This shaft carries the magnet rotor of a servo motor, 4,000 a year, at up to 6000 rpm and 8.7 N m, with 730 N across the middle of its output key. Measured from the motor's mounting face, positive inward, it meets: a customer's hub on 14 k6 from −30 to 0, with a 5 x 5 x 20 key centred at −15 and an M5 end thread; a 20 mm seal from 2 to 9; a 20 x 42 x 12 bearing from 12 to 24, which locates it both ways; three 16 mm bore rotor packs from 41 to 140, each on a 3 x 3 x 28 key at its middle, between 4 mm end rings; a 12 mm bore bearing from 172 to 180; and an encoder on a 1:10 taper, 9.25 mm at 188 and 10 long, drawn on by an M4 screw. The rotor's air gap is 0.6 mm.

The rotor, rear bearing and encoder go on from the rear and the front bearing from the other end, so I put the largest diameter, a 24 mm collar, between front bearing and rotor and step down both ways from it. The collar is the stop for the bearing on one side and for the first end ring on the other. A circlip groove of 19 mm holds the bearing's front.

The rear bearing carries 730 × 33 / 158 = 152 N. At the front end of the first rotor keyway that bends the 16 mm seat with 20 N m, about 55 MPa, which C45 carries with room for the notch. Between the bearings the shaft bows by about 0.06 mm, a tenth of the air gap.

It is turned from bar, the keyways are milled, and the seal's track is hardened because the lip rubs there at 6.3 m/s. All seats are then ground between centres, so that they run true to each other; the two threaded ends carry those centres. No grinding wheel leaves a sharp inner corner, and one would raise the notch stress where the seats meet their shoulders, at 0, 24, 37 and 172. Each of these corners has a radius of 0.2 mm, small enough to clear the 0.3 mm chamfers of the end ring and the rear bearing; a hub pushed up to the shoulder at 0 needs such a chamfer too. The rotor seat is 0.03 mm under size for a film of retaining compound.

The part in CadQuery (millimetres):

```python
"""Shaft."""

import math
import cadquery as cq

PITCH = {3: 0.5, 4: 0.7, 5: 0.8}
BOND_PLAY = 0.03
RING_FIT = 0.01
FRONT_BEARING = (20, 42, 12, 27)
FRONT_BEARING_Z = 12
REAR_BEARING = (12, 28, 8, 17.1)
REAR_BEARING_Z = 172
SHAFT_CLIP_T = 1.2
SHAFT_CLIP_GROOVE = 19
CLIP_PLAY = 0.1
STACK_Z, STACKS, STACK_L = 41, 3, 33
CORE_L = STACKS * STACK_L
CORE_END = STACK_Z + CORE_L
ROTOR_BORE = 16
ROTOR_KEY_B = 3
ROTOR_KEY_L = 28
ROTOR_KEY_DEEP = 1.8
ROTOR_KEYS_Z = [STACK_Z + (row + 0.5) * STACK_L for row in range(STACKS)]
RING_T = 4
SHAFT_END_D, SHAFT_END_L, END_TAP = 14, 30, (5, 12.5, 16)  # tapped holes: thread, its depth, drilled depth
KEY_B, KEY_L, KEY_DEEP, KEY_Z, KEY_TIGHT = 5, 20, 3, -15, 0.03  # keyways P9
SHAFT_COLLAR_D, SHAFT_NECK_D, SHAFT_TAIL_D = 24, 15.5, 11
SEAT_CORNER = 0.2  # radius the grinding wheel leaves at a shoulder; it clears chamfers of 0.3
TAPER_Z, TAPER_L, TAPER_D, TAPER, TAIL_TAP = 188, 10, 9.25, 1 / 10, (4, 9.5, 12.5)


def section(points):
    """Half a section (radius, z) to revolve; a third number rounds its corner."""
    outline = [p[:2] for p in points]
    sketch = cq.Sketch().polygon([*outline, outline[0]])
    for x, y, radius in (p for p in points if len(p) > 2):
        sketch.vertices(cq.selectors.NearestToPointSelector((x, y, 0))).fillet(radius).reset()
    return sketch


def tap(sizes, z, way):
    """A tapped hole on the axis from the level z: upward for way 1, downward for -1."""
    thread, deep, drilled = sizes
    hole = cq.Workplane("XY", origin=(0, 0, z)).circle(thread / 2).extrude(way * deep)
    drill = cq.Workplane("XY", origin=(0, 0, z)).circle((thread - PITCH[thread]) / 2).extrude(way * drilled)
    return hole.union(drill)


def cone(d0, z0, z1, draft):
    """A cone, here the centre in a shaft's end: d0 across at z0, and narrower toward z1 by the angle draft on each side."""
    height = abs(z1 - z0)
    d1 = d0 - 2 * height * math.tan(math.radians(draft))
    return cq.Solid.makeCone(d0 / 2, d1 / 2, height, cq.Vector(0, 0, z0), cq.Vector(0, 0, 1 if z1 > z0 else -1))


def shaft_profile():
    """(radius, z) from the output end to the encoder's taper; a third number rounds the corner at a ground seat's shoulder."""
    end_r, front_r, rear_r, seat_r = SHAFT_END_D / 2, (FRONT_BEARING[0] + RING_FIT) / 2, (REAR_BEARING[0] + RING_FIT) / 2, (ROTOR_BORE - BOND_PLAY) / 2
    collar_z, seat_end, tail_z = FRONT_BEARING_Z + FRONT_BEARING[2], CORE_END + RING_T + 1, REAR_BEARING_Z + REAR_BEARING[2]
    return [(end_r - 0.8, -SHAFT_END_L), (end_r, 0.8 - SHAFT_END_L), (end_r, 0, SEAT_CORNER), (front_r - 0.6, 0), (front_r, 1.6), (front_r, collar_z, SEAT_CORNER), (SHAFT_COLLAR_D / 2, collar_z),
            (SHAFT_COLLAR_D / 2, STACK_Z - RING_T), (seat_r, STACK_Z - RING_T, SEAT_CORNER), (seat_r, seat_end), (SHAFT_NECK_D / 2, seat_end + 1), (SHAFT_NECK_D / 2, REAR_BEARING_Z),
            (rear_r, REAR_BEARING_Z, SEAT_CORNER), (rear_r, tail_z), (SHAFT_TAIL_D / 2, tail_z + 1), (SHAFT_TAIL_D / 2, TAPER_Z - 2), ((TAPER_D + TAPER) / 2, TAPER_Z - 1), ((TAPER_D - TAPER * TAPER_L) / 2, TAPER_Z + TAPER_L)]


shaft = (
    cq.Workplane("XZ")
    .placeSketch(section([(0, -SHAFT_END_L), *shaft_profile(), (0, TAPER_Z + TAPER_L)]))
    .revolve(360, (0, 0, 0), (0, 1, 0))
)
clip_groove = (
    cq.Workplane("XY", origin=(0, 0, FRONT_BEARING_Z - SHAFT_CLIP_T - CLIP_PLAY))
    .circle(SHAFT_COLLAR_D / 2)
    .circle(SHAFT_CLIP_GROOVE / 2)
    .extrude(SHAFT_CLIP_T + CLIP_PLAY)
)
shaft = shaft.cut(clip_groove)
shaft = shaft.cut(tap(END_TAP, -SHAFT_END_L, 1))
shaft = shaft.cut(tap(TAIL_TAP, TAPER_Z + TAPER_L, -1))
shaft = shaft.cut(cone(END_TAP[0] + 1.5, -SHAFT_END_L, 2.5 - SHAFT_END_L, 30))  # centres for turning and grinding
shaft = shaft.cut(cone(TAIL_TAP[0] + 1.2, TAPER_Z + TAPER_L, TAPER_Z + TAPER_L - 2, 30))

keyway = (
    cq.Workplane("XZ", origin=(0, SHAFT_END_D / 2, 0))
    .center(0, KEY_Z)
    .slot2D(KEY_L, KEY_B - KEY_TIGHT, 90)
    .extrude(KEY_DEEP)
)
rotor_keyways = (  # a key for each rotor pack
    cq.Workplane("XZ", origin=(0, ROTOR_BORE / 2, 0))
    .pushPoints([(0, z) for z in ROTOR_KEYS_Z])
    .slot2D(ROTOR_KEY_L, ROTOR_KEY_B - KEY_TIGHT, 90)
    .extrude(ROTOR_KEY_DEEP)
)

result = shaft.cut(keyway).cut(rotor_keyways)
```
